This is the fixed core of a drone's outrunner motor: it holds the stator and both bearings on the arm. Heights are in mm from the arm's top face, on the rotor's axis. Four M3 screws come up through the arm on a 19 mm circle and reach 4 mm above it. The stator has a 14.04 bore and is 15 long, from height 9. Two 5 × 11 × 5 bearings carry the shaft, with a 12 mm spacer between their inner rings; the shaft's collar sits on the upper one at 24.5. A washer and screw head need 2.2 mm below the lower one. The bell, 37.6 across, turns at up to 20,000 rpm with its lower edge at 5.5. Three 2.4 mm wires must get out, and cooling air in. Lift is 40 N and torque 0.62 N·m. Four go in each craft: 40,000 a year.

Everything that matters here is round and on one axis, so I turn the base from 6061-T6 bar and mill only the notches and screw holes.

The flange is 34 mm across and 4.5 mm thick, which leaves 1 mm under the bell and takes the screws' full 4 mm. Four notches, 8.4 mm wide, lie between the screws; one lets the wires out and the others let air in.

A 14 mm tube rises to 24.5 mm, with a 15.6 mm shoulder at 9 mm for the stator to stand on. The bearing seats are 10.99 mm for a press fit and leave a 1.5 mm wall. Between them the bore steps in to 9.6 mm. The lower bearing stops under this step, so the 40 N of lift pushes it home instead of out.

The two seat floors are 12 mm apart, like the spacer, and each is held to ±0.015 mm. A larger mismatch would load the balls when the end screw is tightened. The lower seat runs on 2.5 mm below its bearing, for washer and screw head.

The part in CadQuery (millimetres):

```python
"""Motor base."""

import cadquery as cq

MOTOR_PCD = 19  # four M3 on a 19 mm circle
BASE_D, BASE_T, BASE_NOTCH, BASE_NOTCH_R = 34, 4.5, 8.4, 9.5
TUBE_D, TUBE_SHOULDER, TUBE_BORE, TUBE_TOP = 14, 15.6, 9.6, 24.5
BEARING_W = 5
BEARING_Z, SEAT_D = (2.5, TUBE_TOP - BEARING_W), 10.99
STATOR_Z = 9

lead = 0.3
body = (
    cq.Workplane("XZ")
    .polyline([
        (SEAT_D / 2 + lead, 0), (BASE_D / 2 - lead, 0), (BASE_D / 2, lead), (BASE_D / 2, BASE_T - 1), (BASE_D / 2 - 1, BASE_T),
        (TUBE_SHOULDER / 2, BASE_T), (TUBE_SHOULDER / 2, STATOR_Z), (TUBE_D / 2, STATOR_Z), (TUBE_D / 2, TUBE_TOP - lead),
        (TUBE_D / 2 - lead, TUBE_TOP), (SEAT_D / 2 + lead, TUBE_TOP), (SEAT_D / 2, TUBE_TOP - lead), (SEAT_D / 2, BEARING_Z[1]),
        (TUBE_BORE / 2, BEARING_Z[1]), (TUBE_BORE / 2, BEARING_Z[0] + BEARING_W), (SEAT_D / 2, BEARING_Z[0] + BEARING_W),
        (SEAT_D / 2, lead),
    ])
    .close()
    .revolve(360, (0, 0), (0, 1))
)

# one notch takes the wires, the others let air in
notches = (
    cq.Sketch()
    .parray(BASE_NOTCH_R + BASE_D / 4, 0, 360, 4)
    .rect(BASE_D / 2, BASE_NOTCH)
    .reset()
    .vertices()
    .fillet(3)
)
body = body.cut(cq.Workplane("XY").placeSketch(notches).extrude(BASE_T))

screws = cq.Workplane("XY").polarArray(MOTOR_PCD / 2, 45, 360, 4).circle(1.5).extrude(BASE_T)
result = body.cut(screws)
```
